A sensor board floats above a power board on four silicone balls. This part links one corner of the power board to one ball. Forty are needed a year.

Take the power board's upper face as z = 0 and the corner hole's centre as the axis. An M3 screw comes up through the 3.2 mm hole and reaches z = 4.6. The part has to act as its nut and must not spin while the screw is tightened. Copper starts 3.7 mm from the axis, so keep off the board beyond that.

The ball sits on top, at z = 9. Its neck is 4 mm in diameter and grips a wall 1.6 mm thick. Below the neck is a soft lip, 5.5 mm across and 1 mm thick, which someone must be able to push into place. The sensor board weighs about 16 g, so in flight each corner carries less than 0.1 N.

With so little load, handling and the screw decide the shape. I print it in PA12 powder, because the cross window under the roof would be awkward to mould or mill at this number.

The body is 9 mm across and 9 mm high. Its foot tapers to 7 mm, inside the copper's 3.7 mm radius. Two flats 8 mm apart let pliers hold it while the screw is tightened.

A 4 mm bore takes a heat-set M3 insert, 4 mm long, pressed in from the foot. Threads cut straight into nylon would wear with repeated removal.

The roof is 1.6 mm thick with a 4 mm hole, which matches the ball's neck. The hole's edge is chamfered to lead the lip in. Under the roof, a window 6.4 mm wide and 1.8 mm high runs right through. The lip opens out there, and a tool can reach it from either side. The screw ends 1 mm below the window.

CAD program (build123d, mm):

```python
"""Damper tower. The nut of a corner of the power board; a damper is buttoned into its roof."""

from build123d import *

LEAD_IN = 0.3
BOARD_T = 1.6
TOWER_D, TOWER_FOOT_D, TOWER_H, TOWER_WINDOW, TOWER_INSERT = 9, 7, 9, (6.4, 1.8), (4, 4)  # heat-set insert M3
DAMPER_NECK = 4
LOW = (Align.CENTER, Align.CENTER, Align.MIN)
HIGH = (Align.CENTER, Align.CENTER, Align.MAX)

with BuildPart() as tower:
    Cylinder(TOWER_D / 2, TOWER_H, align=LOW)
    chamfer(tower.edges().sort_by(Axis.Z)[0], (TOWER_D - TOWER_FOOT_D) / 2)
    Box(TOWER_D - 1, TOWER_D + 1, TOWER_H, align=LOW, mode=Mode.INTERSECT)  # flats to hold it by
    with Locations((0, 0, TOWER_H - BOARD_T)):
        Box(TOWER_D, *TOWER_WINDOW, align=HIGH, mode=Mode.SUBTRACT)
        Cylinder(TOWER_INSERT[0] / 2, TOWER_H, align=HIGH, mode=Mode.SUBTRACT)
    with Locations((0, 0, TOWER_H)):
        CounterSinkHole(DAMPER_NECK / 2, DAMPER_NECK / 2 + LEAD_IN, BOARD_T, 90)

result = tower.part
```
